Four thin leads leave a turning steel sleeve at a robot's elbow. The sleeve is 14 mm outside and 12 mm inside. It turns 190° each way at up to 375° a second. Its end needs a steady, and the leads must not rub on its edge.

A fixed sheet steel bridge, 2 mm thick, has an 18 mm hole round the sleeve. Taking the bridge's underside as zero, the sleeve comes up through the hole and ends at 1.5 mm. A pulley spins below, its top at -2.5 mm.

The piece should need no screws or glue, and should come away when the bridge is lifted off. It bears only the sleeve's light whip and the drag of the leads. No lubrication; foam dust is about. Yearly need: 1,000.

The sliding speed is low: 375° a second is 6.5 rad/s, and at a radius of 7 mm that makes 46 mm/s. Acetal runs dry on steel at that speed and is soft to the leads, so I turn the bush from acetal rod.

The body is 17.8 mm and drops into the bridge's hole with 0.2 mm of play. The bore is 14.2 mm for the sleeve. A flange of 19.8 mm, 1 mm thick, lies under the bridge and keeps the bush from coming out upward. It lies 1.5 mm above the pulley, and still 1.2 mm when the bush sinks onto the sleeve's end.

At the top a lip closes in to 11.8 mm, slightly less than the sleeve's own bore, with a rounded edge of 0.8 mm. The leads therefore touch acetal and not the steel edge. The lip's underside is 0.3 mm above the sleeve's end, so the sleeve stops the bush from dropping. Held from both sides, it needs no fastening.

CAD program (CadQuery, mm):

```python
"""Sleeve bush."""

import cadquery as cq

ELBOW_REAR = 68
ROLL_PLATE_T = 6
BRIDGE_T = 2
BRIDGE_POST = 16
SLEEVE = 14
SLEEVE_WALL = 1
SLEEVE_END = 91.5
SLEEVE_BUSH = 18

BRIDGE = ROLL_PLATE_T + BRIDGE_POST  # its height above the housing's back


def sleeve_bush_section():
    """Lies captive between sleeve and bridge. Its lip keeps the leads off the sleeve's edge. z = 0 lies on the bridge's underside."""
    r, bore, lip, floor = SLEEVE_BUSH / 2 - 0.1, SLEEVE / 2 + 0.1, SLEEVE / 2 - SLEEVE_WALL - 0.1, SLEEVE_END + 0.3 - ELBOW_REAR - BRIDGE
    return [(bore, -1), (r + 1, -1), (r + 1, 0), (r, 0), (r, BRIDGE_T + 1), (lip, BRIDGE_T + 1), (lip, floor), (bore, floor)]


section = sleeve_bush_section()

result = (
    cq.Workplane("XZ")
    .polyline(section)
    .close()
    .revolve(360, (0, 0), (0, 1))
    .faces("<Z")
    .edges(cq.selectors.RadiusNthSelector(0))
    .chamfer(0.3)
    .faces(">Z")
    .edges(cq.selectors.RadiusNthSelector(-1))
    .chamfer(0.3)
    .faces(">Z")
    .edges(cq.selectors.RadiusNthSelector(0))
    .fillet(0.8)
)
```
